We need the rear cover of a toy robot's body. It carries the main board, encloses the cell and takes clip-on modules.

Datum: the rim plane, z backward, x from the midline, h from the lower end. The rim meets a lid of 39.8 × 60 mm, 2.5 mm thick, with 4.2 mm corners, whose lip stands 0.9 mm high, 1.05 mm inside the outline. The lip runs only above h 10 and keeps 5 mm from the axis of the upper closing screw.

- Board: z 0.05 to 1.05, held at x ±14.9, h 29.
- Cell: 25 mm wide, h 9 to 49, back at z 7.8. It needs 0.5 mm to swell.
- Sockets on the board, open downward: two 6.75 × 3.5 mm at x ±8.7, and USB, 7.5 × 2.6 mm, at x 0.
- Switch knob: 2 mm square, 2 mm travel, centred on x 9.4, h 55.2, reaching z 11.75.
- Status lamps: shine through the side at negative x, at z 3, h 38 and 45.
- Closing screws: 2 mm, 10 mm long, at x ±16, h 3.9 and x 0, h 56.7, driven from behind.
- Modules: 4.8 mm studs on an 8 mm grid.

Make 30,000 a year.

The cell sets the depth. Its back lies at z 7.8, so the inside floor goes to z 8.3, and a 1.6 mm back wall ends at 9.9. The sides are 1.8 mm ABS with 1 degree of draft, moulded and parted at the rim.

Everything that can be opened from the rim is. Both ports and USB share one window there, which needs no slide, and its edges lean 4 degrees where the mould halves shut. Only the two 1.6 mm lamp holes take a slide.

The board screws into two bosses, each tied to the side wall by a rib. Ribs at the cell's sides and lower end leave it 0.4 mm of play, so it can't wander sideways or down if its tape lets go. The closing screws sit deep in 4.3 mm wells, with their heads 1.8 mm behind the rim, so a 10 mm screw still reaches 5.7 mm past the lid.

Four hollow studs, 1.7 mm high, stand on the back. The knob's slot is 4.6 × 2.6 mm, which gives it 0.3 mm all round.

The part in CadQuery (millimetres):

```python
"""Orange shell, the rear cover of the base (the robot's body).

Y is the depth d, from the base's front face backward, and Z is h. The rim lies at d = 23.5, so the brief's z is d - 23.5.
"""

import math
import cadquery as cq

PITCH = 8
LEAD_IN = 0.3
STUD_D, STUD_BORE, STUD_H = 4.8, 2.8, 1.7
WIDTH, LENGTH, CORNER_R = 39.8, 60, 4.2
WALL, DRAFT, FINE_DRAFT = 1.8, 1, 0.6
SHUT_OFF = 4  # the lean of a window's edges, where the mould's halves shut on each other
LID_D = 23.5
BACK_D = 33.4
BACK_R = 1
BACK_WALL = 1.6
RIB, FLOOR = 1.1, 1.2
LIP_W = 0.95
LIP_T = 1
PAD_X, PAD_L, PAD_T, PAD_SLOPE = 10.5, 8, 1, 70  # raised corners of the back
STUDS = [(side * PITCH / 2, LENGTH / 2 + end * 2.5 * PITCH) for side in (-1, 1) for end in (-1, 1)]
LIGHT_HOLE, LIGHT_D, LIGHT_H, CHARGE_LIGHT_H = 1.6, 26.5, 45, 38  # for the radio's lamp and the charger's
PILOT, CLEAR, BOSS, WELL = 1.6, 2.3, 4, 4.3
POSTS = [(-16, 3.9), (16, 3.9), (0, 56.7)]  # close the base
POST_SEAT_D = 25.3
MAIN_SCREWS = [(side * 14.9, 29) for side in (-1, 1)]
BOARD_T = 1
MAIN_D = LID_D + 0.05
WAY = 1.25  # Molex PicoBlade pitch
PORT_T = 3.5
PORT_RIM = 1.75
ORANGE_PORT_X = 8.7
USB_T = 2.6
USB_WINDOW_W, PORT_PLAY = 11, 0.6  # at the rim, from which the window's edges lean in
KNOB = 2
SWITCH_THROW = 2
KNOB_PLAY = 0.3
SWITCH_AT = (9.4, 55.2)  # its knob stands 1.85 out of the back
CELL_W = 25
CELL_L = 37
CELL_H = 9
POCKET_RIB_L, POCKET_RIB_D, POCKET_PLAY = 9, 26.9, 0.4
SIDES = (-1, 1)


def at_d(d):
    """The plane at depth d, drawn in x and h; its normal points to the face."""
    return cq.Workplane("XZ", origin=(0, d, 0))


def rect(u0, u1, v0, v1, r=0):
    sketch = cq.Sketch().push([((u0 + u1) / 2, (v0 + v1) / 2)]).rect(abs(u1 - u0), abs(v1 - v0)).reset()
    return sketch.vertices().fillet(r).reset() if r else sketch


def rim(inset=0):
    """The outline of the base, seen from the face."""
    return rect(inset - WIDTH / 2, WIDTH / 2 - inset, inset, LENGTH - inset, CORNER_R - inset)


def tub(floor_d, edge_r, inset=0, floor_inset=None):
    """The drafted body of a shell from its rim to its floor, or what lies inset within it."""
    depth = floor_d - LID_D - (inset if floor_inset is None else floor_inset)
    body = at_d(LID_D).placeSketch(rim(inset)).extrude(-depth, taper=DRAFT)
    return body.faces(">Y").edges().fillet(max(edge_r - inset, 0.5))


def port_w(ways):
    return ways * WAY + PORT_RIM


def rim_notches():
    """Openings that begin at the orange shell's rim: one window for both ports and USB."""
    notches = at_d(LID_D).placeSketch(rect(-USB_WINDOW_W / 2, USB_WINDOW_W / 2, -1, WALL + 0.8)).extrude(
        LID_D - MAIN_D - BOARD_T - USB_T - 0.2, taper=SHUT_OFF)
    half = port_w(4) / 2 + PORT_PLAY
    for side in SIDES:
        port = rect(side * ORANGE_PORT_X - half, side * ORANGE_PORT_X + half, -1, WALL + 0.8)
        notches = notches.union(
            at_d(LID_D).placeSketch(port).extrude(LID_D - MAIN_D - BOARD_T - PORT_T - 0.2, taper=SHUT_OFF))
    return notches


def screw_wells():
    wells = at_d(BACK_D + 2 * PAD_T).pushPoints(POSTS).circle(WELL / 2).extrude(
        BACK_D + 2 * PAD_T - POST_SEAT_D, taper=FINE_DRAFT)
    return wells.union(at_d(POST_SEAT_D).pushPoints(POSTS).circle(CLEAR / 2).extrude(POST_SEAT_D - LID_D))


def knob_slot(more=0):
    (x, h), half = SWITCH_AT, KNOB / 2 + KNOB_PLAY + more
    return rect(x - half - SWITCH_THROW / 2, x + half + SWITCH_THROW / 2, h - half, h + half, KNOB_PLAY + more)


inner_d, board_d = BACK_D - BACK_WALL / 2, MAIN_D + BOARD_T

# the back, between its four raised corners
run = PAD_T * math.tan(math.radians(PAD_SLOPE))
hollow = (
    cq.Workplane("XY", origin=(0, 0, -1))
    .polyline([(-PAD_X, BACK_D), (PAD_X, BACK_D), (PAD_X + 2 * run, BACK_D + 2 * PAD_T), (-PAD_X - 2 * run, BACK_D + 2 * PAD_T)])
    .close()
    .extrude(LENGTH + 2)
)
hollow = hollow.union(
    cq.Workplane("YZ", origin=(-WIDTH, 0, 0))
    .polyline([(BACK_D, PAD_L), (BACK_D + 2 * PAD_T, PAD_L - 2), (BACK_D + 2 * PAD_T, LENGTH - PAD_L + 2), (BACK_D, LENGTH - PAD_L)])
    .close()
    .extrude(2 * WIDTH)
)

# posts, bosses and ribs
inside = at_d(inner_d).pushPoints(MAIN_SCREWS).circle(BOSS / 2).extrude(inner_d - board_d, taper=FINE_DRAFT)
ribs = []
post = WELL + 2 * RIB
for x, h in POSTS:
    if x:
        outline = rect(x - math.copysign(post / 2, x), math.copysign(WIDTH, x), -post, h + post / 2, 3)
    else:
        outline = rect(-post / 2, post / 2, h - post / 2, LENGTH + post, 3)
    ribs.append((outline, inner_d - LID_D))
for x, h in MAIN_SCREWS:
    ribs.append((rect(x, math.copysign(WIDTH, x), h - RIB / 2, h + RIB / 2), inner_d - board_d - 1))
for side in SIDES:  # the cell's pocket
    for h in (CELL_H, CELL_H + CELL_L - POCKET_RIB_L - 1):
        outline = rect(side * (CELL_W / 2 + POCKET_PLAY), side * (CELL_W / 2 + POCKET_PLAY + FLOOR), h, h + POCKET_RIB_L)
        ribs.append((outline, inner_d - POCKET_RIB_D))
ribs.append((rect(-PITCH, PITCH, CELL_H - POCKET_PLAY - FLOOR, CELL_H - POCKET_PLAY), inner_d - POCKET_RIB_D))
for outline, length in ribs:
    inside = inside.union(at_d(inner_d).placeSketch(outline).extrude(length, taper=FINE_DRAFT))
inside = inside.intersect(tub(BACK_D, BACK_R, WALL / 3))

part = (
    tub(BACK_D + PAD_T, BACK_R - 0.1)
    .cut(hollow)
    .union(at_d(BACK_D).pushPoints(STUDS).circle(STUD_D / 2).circle(STUD_BORE / 2).extrude(-STUD_H))
    .cut(tub(BACK_D, BACK_R, WALL, BACK_WALL))
    .cut(at_d(LID_D).placeSketch(rim(LIP_W)).extrude(-LIP_T))
    .union(inside)
    .cut(rim_notches())
    .cut(screw_wells())
)

# pilot holes for thread-forming screws, each with a lead-in
screws = at_d(board_d).pushPoints(MAIN_SCREWS)
part = part.cut(screws.circle(PILOT / 2).extrude(board_d - BACK_D + BACK_WALL, taper=FINE_DRAFT))
screws = at_d(board_d).pushPoints(MAIN_SCREWS)
part = part.cut(screws.circle(PILOT / 2 + LEAD_IN).extrude(-1.5 * LEAD_IN, taper=45))

part = part.cut(
    cq.Workplane("YZ", origin=(-WIDTH / 2, 0, 0))
    .pushPoints([(LIGHT_D, LIGHT_H), (LIGHT_D, CHARGE_LIGHT_H)])
    .circle(LIGHT_HOLE / 2)
    .extrude(WALL + 0.4)
)
part = part.cut(at_d(BACK_D - BACK_WALL).placeSketch(knob_slot()).extrude(-BACK_WALL - PAD_T))
part = part.cut(at_d(BACK_D - BACK_WALL).placeSketch(knob_slot(LEAD_IN)).extrude(-1.5 * LEAD_IN, taper=45))

result = part
```
